Two small servo motors lie across the fork of a robot's forearm, each driving a toothed belt along one cheek. I need the part that holds a motor to its cheek and lets the fitter tension the belt.

Datum: motor axis at the cheek's outer face, x along the forearm. The motor sits inside a window in the cheek, 74 mm high and longer than the motor, with its front face level with the cheek. It has a 60 mm square flange 6 mm thick, a 50 mm pilot 3 mm high, and four holes for M4 on a 70 mm circle. Outside, a cover leaves 53 mm above and below the axis, and 51 mm at its screw bosses. The belt runs from 12.4 mm out, with the pulley's flange from 10.2 mm.

Tensioning takes about ±2 mm along x. The motor gives 0.64 N m. Both sides use the same part, so 600 a year.

A flat plate across the window does the job. It lies on the cheek, and the motor is pulled up against its inner side. It measures 66 x 98 mm, which bridges the 74 mm window and stays inside the cover.

Four M4 screws hold it at 43 mm above and below the axis, through slots 9 mm long and 4.5 mm wide. These let motor and plate slide ±2.5 mm along the belt.

A 50.3 mm hole takes the pilot. The motor's screws come from behind, through its flange, into threads in the plate. At 4 mm thickness an M4 screw engages one diameter, which is enough in steel, so I choose S235 rather than aluminium. The heads of the slot screws end 8 mm out, under the belt.

Outline, hole and slots are laser cut; the four threads are tapped in a jig. The plate is tumbled and zinc plated.

The part in OpenSCAD (millimetres):

```openscad
// Wrist motor plate.

$fn = 96;

CLEARANCE = 4.5;  // M4

// WRIST_MOTOR: axes 4, 5 and 6
pilot = 50;
bolt_circle = 70;
screw = 4;

MOTOR_PLATE_T = 4;
WRIST_PLATE_SPOTS = [for (u = [-20, 20], v = [-43, 43]) [u, v]];
WRIST_PLATE_OUTLINE = [66, 98];
corner_r = 5;

module slot(length, width) {
    hull()
        for (x = [-1, 1] * (length - width) / 2)
            translate([x, 0])
                circle(d = width);
}

// A flat piece from z = 0 up, less its cut-outs.
linear_extrude(MOTOR_PLATE_T)
    difference() {
        offset(r = corner_r)
            offset(delta = -corner_r)
                square(WRIST_PLATE_OUTLINE, center = true);

        circle(d = pilot + 0.3);

        for (s = WRIST_PLATE_SPOTS)
            translate(s)
                slot(9, CLEARANCE);

        // tapped holes, at thread diameter
        for (k = [0:3])
            rotate(45 + 90 * k)
                translate([bolt_circle / 2, 0])
                    circle(d = screw);
    }
```
